- Carries a two-plate crank on the end of a gearbox's through shaft.
- Axial datum: end face of the gearbox's hollow shaft, 55 mm across, which the hub bears on.
- Shaft: 39.97 mm in diameter, with a 12 x 8 x 63 mm key that points toward the crank pin and stands 3 mm proud, from 0.8 to 63.8 mm.
- Inner crank plate: from 24 to 30 mm, bore 55 mm. Behind it lies another plate with a 55.5 mm hole.
- Outer crank plate: its inner face at 64 mm.
- Both plates: eight M8 through screws on a 37 mm radius, the first toward the crank pin. A 6 mm dowel on that radius, 157.5° from the pin's direction, sets the inner plate's angle to the key.
- Torque: 226 N m in work; 980 N m from the key when the crank is driven onto its stop.
- Yearly need: 240.

Everything is round about one axis, so this is a turned part in C45, which stands up to the key's pressure. In a crash stop the key pushes with 980 / 0.02 = 49 kN. Over 63 x 3 mm that is about 260 N/mm²; in work it is 60.

A nose of 54.97 mm, 30 mm long, passes through both inner plates and bears on the hollow shaft. It is turned in the same chucking as the shoulder and the 40 mm bore, so the crank plate runs true to the shaft. The body is 34 mm long, which is the gap between the crank plates, and 90 mm across to leave 3.75 mm outside the bolt holes.

The keyway is broached through the whole length. Bolt circle and dowel hole are then placed from it, because the keys are what line up the two cranks of a shaft. The dowel hole is 5.98 mm, a press fit; the dowel stays in the hub.

The model, in build123d:

```python
"""Crank hub. Its nose centres the inner plate and bears on the gearbox's hollow shaft; its dowel hole is placed from the keyway.
z = 0 is its shoulder, 30 mm out from the hollow shaft's end face, and z points away from the gearbox."""

from math import cos, radians, sin
from build123d import *

SHEET = 4
BOLT_HOLE = 8.5  # M8, close
HOLLOW_HALF = 90
HUB_BORE = 40
KEY_W = 12
KEY_TOP = 23.3
CRANK_IN, CRANK_PLATE, CRANK_GAP = 114, 6, 34
HUB_T = CRANK_IN + CRANK_PLATE
HUB_D, HUB_NOSE, HUB_BOLT_R, HUB_BOLTS = 90, 55, 37, 8
SPIGOT_PLAY = 0.03
DOWEL_D = 6
DOWEL_ANGLE = 157.5
DOWEL_FIT = 0.02
LEAD_IN = 0.5


def polar(radius, angle):
    return radius * cos(radians(angle)), radius * sin(radians(angle))


def both(half):
    """Points on the +y side, and their mirror images in the order that closes an outline."""
    return [*half, *((x, -y, *r) for x, y, *r in reversed(half) if abs(y) > 1e-6)]


def ring(radius, count, start=0):
    return [polar(radius, start + 360 * k / count) for k in range(count)]


def outline(corners):
    """A polygon of (x, y) and (x, y, radius) corners."""
    with BuildSketch() as sketch:
        Polygon(*[c[:2] for c in corners], align=None)
        for x, y, *radius in corners:
            if radius:
                fillet(sketch.vertices().sort_by_distance((x, y, 0))[0], radius[0])
    return sketch.sketch


def drill(plane, points, d, depth):
    """Round holes in the part that is open, from a plane along its normal."""
    with BuildSketch(plane) as sketch:
        with Locations(*points):
            Circle(d / 2)
    extrude(sketch.sketch, amount=depth, dir=plane.z_dir, mode=Mode.SUBTRACT)


def panel(plane, corners, depth=SHEET, mode=Mode.ADD):
    """An outline on a plane, extruded along its normal."""
    extrude(plane * outline(corners), amount=depth, dir=plane.z_dir, mode=mode)


def spin(corners, plane=Plane.XZ, mode=Mode.ADD):
    """A (radius, height) profile, revolved about its plane's upright axis."""
    revolve(plane * outline(corners), Axis(plane.origin, plane.y_dir), mode=mode)


HUB_POINTS = ring(HUB_BOLT_R, HUB_BOLTS)
DOWEL_AT = polar(HUB_BOLT_R, DOWEL_ANGLE)
HUB_NOSE_L = HUB_T - HOLLOW_HALF

bore, nose, body, edge = HUB_BORE / 2, (HUB_NOSE - SPIGOT_PLAY) / 2, HUB_D / 2, LEAD_IN
with BuildPart() as hub:
    spin([(bore + edge, -HUB_NOSE_L), (nose - edge, -HUB_NOSE_L), (nose, edge - HUB_NOSE_L), (nose, 0), (body - edge, 0), (body, edge), (body, CRANK_GAP - edge),
          (body - edge, CRANK_GAP), (bore + edge, CRANK_GAP), (bore, CRANK_GAP - edge), (bore, edge - HUB_NOSE_L)])
    panel(Plane.XY.offset(-HUB_NOSE_L), both([(0, KEY_W / 2), (KEY_TOP, KEY_W / 2)]), HUB_NOSE_L + CRANK_GAP, Mode.SUBTRACT)
    drill(Plane.XY, HUB_POINTS, BOLT_HOLE, CRANK_GAP)
    drill(Plane.XY, [DOWEL_AT], DOWEL_D - DOWEL_FIT, CRANK_GAP)

result = hub.part
```
